The arc of a plasma torch burns from this part to the earthed wall around it. It wears, and users replace it with hand spanners from the front.

Datum: front face of the air swirl ring behind it, on the torch axis.

- An M8 stud stands 10 mm out of the ring. Tightening the part at 3 N·m must clamp the ring.
- Six air holes open in the ring's face, nowhere nearer to the axis than 7.8 mm. They must stay free.
- A ceramic sleeve, 21 mm bore, surrounds the part up to 22 mm. The sleeve is off during a change.
- From 22 to 51 mm lies the earthed steel chamber, 19 mm bore.
- The arc must strike beyond the sleeve, across 2 mm of air, at about 8 kV. The swirling air then carries it forward.
- Current 0.45 A rms; surface about 300 °C (estimate).
- Make 500 a year.

Where the arc strikes is set by the smallest gap to earthed metal. A 15 mm cylinder in the 19 mm chamber gives the 2 mm asked. Its radius of 7.5 mm also stays inside the ring's air holes.

The cylinder ends in a shoulder 24.5 mm from the ring, 2.5 mm beyond the sleeve. The shoulder's edge concentrates the field, but so does the chamber's rear edge at 22 mm, which is square and also 2 mm from the cylinder. The arc can therefore start anywhere between the two, at worst right at the sleeve's end. As drawn, the part misses the need that it strike beyond the sleeve. The body must be turned down to 13 mm from the flats to 25 mm from the ring, and the cylinder made 3 mm longer, which puts the shoulder at 27.5 mm. The chamber's rear edge is then 3 mm from the copper, and the 2 mm gap begins 3 mm beyond the sleeve. From the shoulder a 60° cone without steps leads the arc to a tip of 2.5 mm radius.

Copper carries the arc's heat back to the stud. Pure copper would soften at 300 °C, so the alloy is CuCr1Zr, which keeps its strength there.

The part is turned, with seat, thread and body in one chucking, so that the gap is even all round. The M8 thread is 12 mm deep, 2 mm more than the stud, so the rear face clamps the ring. Flats 13 mm across take a spanner.

The model, in FreeCAD:

```python
"""Electrode."""

import math

import FreeCAD as App
import Part
from FreeCAD import Vector

SIDES = (1, -1)
ELECTRODE_D, ELECTRODE_L, ELECTRODE_TIP_R, ELECTRODE_CONE = 15, 35, 2.5, 60  # the arc strikes over 2 mm to the chamber's wall
ELECTRODE_THREAD, ELECTRODE_STUD, ELECTRODE_FLATS, ELECTRODE_FLATS_L = 8, 10, 13, 8

slope, centre = math.radians(ELECTRODE_CONE / 2), ELECTRODE_L - ELECTRODE_TIP_R
tip_d, tip_z = 2 * ELECTRODE_TIP_R * math.cos(slope), centre + ELECTRODE_TIP_R * math.sin(slope)
shoulder = tip_z - (ELECTRODE_D - tip_d) / 2 / math.tan(slope)

top, tip = Vector(0, 0, ELECTRODE_L), Vector(tip_d / 2, 0, tip_z)
flank = Part.makePolygon([
    top,
    Vector(0, 0, 0),
    Vector(ELECTRODE_D / 2, 0, 0),
    Vector(ELECTRODE_D / 2, 0, shoulder),
    tip,
])
middle = (slope + math.pi / 2) / 2
arc = Part.Arc(
    tip,
    Vector(ELECTRODE_TIP_R * math.cos(middle), 0, centre + ELECTRODE_TIP_R * math.sin(middle)),
    top,
).toShape()
profile = Part.Face(Part.Wire(flank.Edges + [arc]))
electrode = profile.revolve(Vector(0, 0, 0), Vector(0, 0, 1), 360)

electrode = electrode.cut(Part.makeCylinder(ELECTRODE_THREAD / 2, ELECTRODE_STUD + 2))
for s in SIDES:
    x = s * (ELECTRODE_FLATS / 2 + 1)
    electrode = electrode.cut(
        Part.makeBox(2, ELECTRODE_D, ELECTRODE_FLATS_L, Vector(x - 1, -ELECTRODE_D / 2, 0))
    )

result = electrode
Part.show(result)
```
